- Rear body of a crawler's plug-in front camera. It joins the camera face to the crawler and leads power and picture through.
- Datum: rear end of its neck; forward is positive.
- Socket in the crawler: bore 20 mm, 12 mm deep. In its floor, two 2 mm pins stand 2 mm proud at 8.2 mm radius, 90° and 210°. A 1.5 mm gas hole lies at 8.9 mm radius, 330°.
- Contact insert 12 mm diameter, 8 mm long, set 2 mm in. Gas passes along a flat on it, 4.9 mm from its axis. Its leads' plugs pass an 11 mm hole.
- A collar on the neck bears on a 2 mm wire snap ring centred at 13.3; drawn forward, it reaches 36.
- Camera face: 66 mm outside, joint at 52, bore 55 mm. M2.5 threads on a 60 mm circle at 45° and every 90°; 2 mm dowel on it at 90°.
- Inside the face, a plug reaches back to 58.4. The camera's parts reach back to 47.
- Gas proof 1 bar, water outside. 200 a year.

A neck that plugs in one way only, and a wide front that can be opened for repair, make this a turned piece. It is 6061-T6, drilled, slotted and anodised.

The neck is 20 mm less 0.05 mm play and 36 mm long, which lets the collar slide clear of its thread. Two O-ring grooves sit within the 12 mm of socket. Ahead of them a round groove holds the snap ring that the collar pushes on. Two holes in the end take the pins, and a slot 2 mm wide lets gas pass from the crawler into the camera.

The cup is bored to 49 mm, with its floor at 40, leaving 7 mm behind the camera for its leads. In front a 55 mm pilot with an O-ring centres the face. It ends at 58, just short of the plug.

The four screws pass outside that O-ring, so they need no seals. At 1 bar they share 238 N. The wall between gas and water is thinnest under the pilot's groove, at 1.8 mm.

The model, in CadQuery:

```python
"""Camera barrel. The face goes straight onto its pilot and dowel, and is drawn home by screws that lie outside the O-ring. z points forward; the neck's rear end lies at z = 25."""

import math
import cadquery as cq

CLEAR = {2: 2.4, 2.5: 2.9, 3: 3.4, 4: 4.5, 5: 5.5}
LEAD = 0.4  # lead-in chamfers
PLAY = 0.05  # of a spigot in its bore
GROOVE_W = 2
RADIAL_DEEP = 1.2
CAMERA_D = 66
NECK_D = 20
NECK_END = 25
NECK_BORE = 11
NECK_GROOVES = (28.5, 32.5)
KEY_D = 2
KEY_R = 8.2
KEY_OUT = 2
KEY_ANGLES = (90, 210)
CONTACT_M = 12
CONTACT_L = 8
CONTACT_FREE = 2
VENT_ANGLE = 330
VENT_W = 2
VENT_DEEP = 1.5
SNAP_WIRE, SNAP_AT = 2, 38.3  # round wire snap ring DIN 7993 A20
COLLAR_FRONT = 54
COLLAR_FLOAT = 7
BARREL_BACK = COLLAR_FRONT + COLLAR_FLOAT
BARREL_STEP_D, BARREL_STEP, BARREL_FLOOR, BARREL_FRONT, BARREL_GROOVE, BARREL_END, BARREL_BORE = 54, 64, 65, 77, 79, 83, 49
FACE_BORE = 55
FACE_CIRCLE = 60
FACE_DOWEL_ANGLE = 90


def polar(radius, angle):
    return radius * math.cos(math.radians(angle)), radius * math.sin(math.radians(angle))


def broken(corners):
    """The corners (u, v) of an outline; one written (u, v, c) is chamfered by c."""
    points = []
    for k, (u, v, *size) in enumerate(corners):
        for other in (corners[k - 1], corners[(k + 1) % len(corners)]) if size else ():
            share = size[0] / math.hypot(other[0] - u, other[1] - v)
            points.append((u + (other[0] - u) * share, v + (other[1] - v) * share))
        points += [] if size else [(u, v)]
    return points


def drilled(spots, z, d, depth):
    """Drill holes that start at height z; a negative depth runs backward."""
    return cq.Workplane("XY", origin=(0, 0, z)).pushPoints(spots).circle(d / 2).extrude(depth)


def outer_groove(radius, start):
    """Corners of an O-ring groove in a spigot, in rising z."""
    root = radius + PLAY / 2 - RADIAL_DEEP
    return [(radius, start), (root, start), (root, start + GROOVE_W), (radius, start + GROOVE_W)]


KEY_SPOTS = [polar(KEY_R, angle) for angle in KEY_ANGLES]
NECK_R = (NECK_D - PLAY) / 2
PILOT_R = (FACE_BORE - PLAY) / 2
BARREL_OUTSIDE = [(NECK_R, NECK_END, LEAD), (NECK_R, BARREL_BACK), (BARREL_STEP_D / 2, BARREL_BACK, 0.5), (BARREL_STEP_D / 2, BARREL_STEP), (CAMERA_D / 2, BARREL_STEP, 0.5)]
BARREL_PILOT = [(CAMERA_D / 2, BARREL_FRONT, 0.3), (PILOT_R, BARREL_FRONT), (PILOT_R, BARREL_END, LEAD)]
BARREL_INSIDE = [(BARREL_BORE / 2, BARREL_END, LEAD), (BARREL_BORE / 2, BARREL_FLOOR), (NECK_BORE / 2, BARREL_FLOOR)]
FACE_SCREWS = [polar(FACE_CIRCLE / 2, 45 + 90 * k) for k in range(4)]
FACE_DOWEL = polar(FACE_CIRCLE / 2, FACE_DOWEL_ANGLE)

neck = [c for start in NECK_GROOVES for c in outer_groove(NECK_R, start)]
pilot = [*BARREL_PILOT[:2], *outer_groove(PILOT_R, BARREL_GROOVE), BARREL_PILOT[2]]
outline = [(NECK_BORE / 2, NECK_END), BARREL_OUTSIDE[0], *neck, *BARREL_OUTSIDE[1:], *pilot, *BARREL_INSIDE]

snap_groove = cq.Workplane("XZ").moveTo(NECK_D / 2, SNAP_AT).circle(SNAP_WIRE / 2).revolve(360, (0, 0, 0), (0, 1, 0))
vent = (
    cq.Workplane("XY")
    .box(NECK_D, VENT_W, VENT_DEEP, centered=(True, True, False))
    .translate((NECK_R, 0, NECK_END))
    .rotate((0, 0, 0), (0, 0, 1), VENT_ANGLE)
)

result = (
    cq.Workplane("XZ")
    .polyline(broken(outline))
    .close()
    .revolve(360, (0, 0, 0), (0, 1, 0))
    .cut(snap_groove)
    .cut(drilled([(0, 0)], NECK_END, CONTACT_M, CONTACT_L + CONTACT_FREE))
    .cut(drilled(KEY_SPOTS, NECK_END, KEY_D + 0.1, KEY_OUT + 0.3))
    .cut(vent)
    .cut(drilled(FACE_SCREWS, BARREL_FRONT, CLEAR[2.5], BARREL_STEP - BARREL_FRONT))
    .cut(drilled([FACE_DOWEL], BARREL_FRONT, KEY_D + 0.05, -(KEY_OUT + 0.3)))
)
```
